- Two of these, identical, mesh at 90 degrees and 1:1 in a small gearbox. 6,000 a year.
- Datum: where the two shaft axes cross. Heights run from there along the gear's own axis.
- Shaft: 7.995 mm, with two flats at 90 degrees, each 4 long and 0.3 deep, centred at 14.75. In one position the shaft ends at 6, and the back face rests at 18 on a ring 10 mm across.
- The other shaft crosses at the datum, with its surface 4 mm away.
- The gear turns in a body 25 mm deep, centred on the axis, with both sides open for tools. Nothing may reach the open faces.
- 0.3 N m at 500 rpm, both ways; 0.6 N m at stall. Rotary play of the pair: at most 1.5 degrees.
- Grease film, indoors, tens of millions of turns.

Twenty teeth of module 1 on a 45 degree cone make a gear 21 mm across, 2 mm inside each open face. The toe starts at 5 mm, 1 mm clear of the crossing shaft, and a shallow hollow brings the bore's end to 6, flush with the shaft.

The tooth force is 300 / 7.6 = 39 N and the bending about 23 MPa, so wear matters more than strength: C45, with the teeth induction-hardened. The gaps are widened for 0.12 mm of backlash in the pair, 0.7 degrees.

With 6,000 alike, I mould them from metal powder. The teeth taper toward the apex and draw straight out. Hub and bore are then turned true to the teeth, which sets the 18 mm back face.

The hub is 16 mm across, so its 4 mm wall holds two M4 x 4 screws over the flats, with their outer ends 0.3 mm below the surface. The threads stay soft.

The model, in CadQuery:

```python
"""Mitre gear."""

from math import acos, asin, atan, cos, degrees, pi, radians, sin, tan
import cadquery as cq

BORE = 8
SCREW_D = 4
SCREW_ANGLES = (0, 90)
MODULE, TEETH, PRESSURE_ANGLE, PITCH_ANGLE = 1, 20, 20, 45
BACKLASH = 0.12
GEAR_D, CROWN_LAND = 21, 0.6
TOE_Z, TOE_LAND = 5, 0.2
DISH_Z = 6  # floor of the hollow in the toe
BACK_D, BACK_Z = 18.5, 11.5
HUB_D, MOUNTING, HUB_CHAMFER, HUB_SINK = 16, 18, 0.5, 4.4
HUB_SCREW_Z = (BACK_Z + MOUNTING) / 2
PITCH_R = MODULE * TEETH / 2
CONE_DISTANCE = PITCH_R / sin(radians(PITCH_ANGLE))
TIP_ANGLE = PITCH_ANGLE + degrees(atan(MODULE / CONE_DISTANCE))
ROOT_ANGLE = PITCH_ANGLE - degrees(atan(1.25 * MODULE / CONE_DISTANCE))
CROWN_Z = GEAR_D / 2 / tan(radians(TIP_ANGLE))
TOE_R = TOE_Z * tan(radians(TIP_ANGLE))
DISH_R = TOE_R - TOE_LAND - (DISH_Z - TOE_Z)
ROOT_PULL = 8 / 9  # how far the root curve's handles reach toward the corner


def screw_plane(radius, angle):
    """The plane where a set screw of a hub crosses this radius, with x along the gear's axis and the normal outward."""
    out = cq.Vector(cos(radians(angle)), sin(radians(angle)), 0)
    return cq.Plane(origin=out * radius, xDir=(0, 0, 1), normal=out)


def gap_points(z):
    """One side of a tooth gap in the plane at z: the root's middle and corner, then a spherical involute to past the tip."""
    base = asin(sin(radians(PITCH_ANGLE)) * cos(radians(PRESSURE_ANGLE)))

    def involute(cone):
        roll = acos(cos(cone) / cos(base))
        return roll / sin(base) - atan(tan(roll) / sin(base))

    def point(cone, turn):
        return z * tan(cone) * cos(turn), z * tan(cone) * sin(turn)

    half_gap = pi / TEETH / 2 + BACKLASH / PITCH_R / 4 - involute(radians(PITCH_ANGLE))
    cones = [base + (radians(TIP_ANGLE + 1) - base) * (i / 6) ** 1.5 for i in range(7)]
    root = [point(radians(ROOT_ANGLE), turn) for turn in (0, half_gap)]
    return root + [point(cone, half_gap + involute(cone)) for cone in cones]


def gap_outline(z):
    """The closed outline of a tooth gap in the plane at z."""
    middle, corner, *flank = gap_points(z)

    def toward_corner(start):
        return tuple(s + ROOT_PULL * (c - s) for s, c in zip(start, corner))

    def other_side(points):
        return [(x, -y) for x, y in reversed(points)]

    root = [middle, toward_corner(middle), toward_corner(flank[0]), flank[0]]
    return (
        cq.Workplane("XY", origin=(0, 0, z))
        .bezier(root)
        .spline(flank)
        .lineTo(flank[-1][0], -flank[-1][1])
        .spline(other_side(flank))
        .bezier(other_side(root))
        .wire()
        .val()
    )


def make_tooth_gap():
    """The room between two teeth, with a rounded root; it tapers toward the apex."""
    return cq.Solid.makeLoft([gap_outline(z) for z in (TOE_Z - 1, BACK_Z + 1)], True)


gap = make_tooth_gap()
gaps = (
    cq.Workplane("XY")
    .polarArray(0, 180 / TEETH, 360, TEETH)
    .eachpoint(lambda loc: gap.moved(loc))
)

gear = (
    cq.Workplane("XZ")
    .polyline([
        (BORE / 2, DISH_Z), (DISH_R, DISH_Z), (TOE_R - TOE_LAND, TOE_Z), (TOE_R, TOE_Z),
        (GEAR_D / 2, CROWN_Z), (GEAR_D / 2, CROWN_Z + CROWN_LAND), (BACK_D / 2, BACK_Z),
        (HUB_D / 2, BACK_Z), (HUB_D / 2, MOUNTING - HUB_CHAMFER),
        (HUB_D / 2 - HUB_CHAMFER, MOUNTING), (BORE / 2, MOUNTING),
    ])
    .close()
    .revolve(360, (0, 0), (0, 1))
    .cut(gaps)
)
for angle in SCREW_ANGLES:
    gear = (
        gear.copyWorkplane(cq.Workplane(screw_plane(HUB_D / 2, angle)))
        .pushPoints([(HUB_SCREW_Z, 0)])
        .cskHole(SCREW_D, HUB_SINK, 90, depth=HUB_D / 2)
    )

result = gear
```
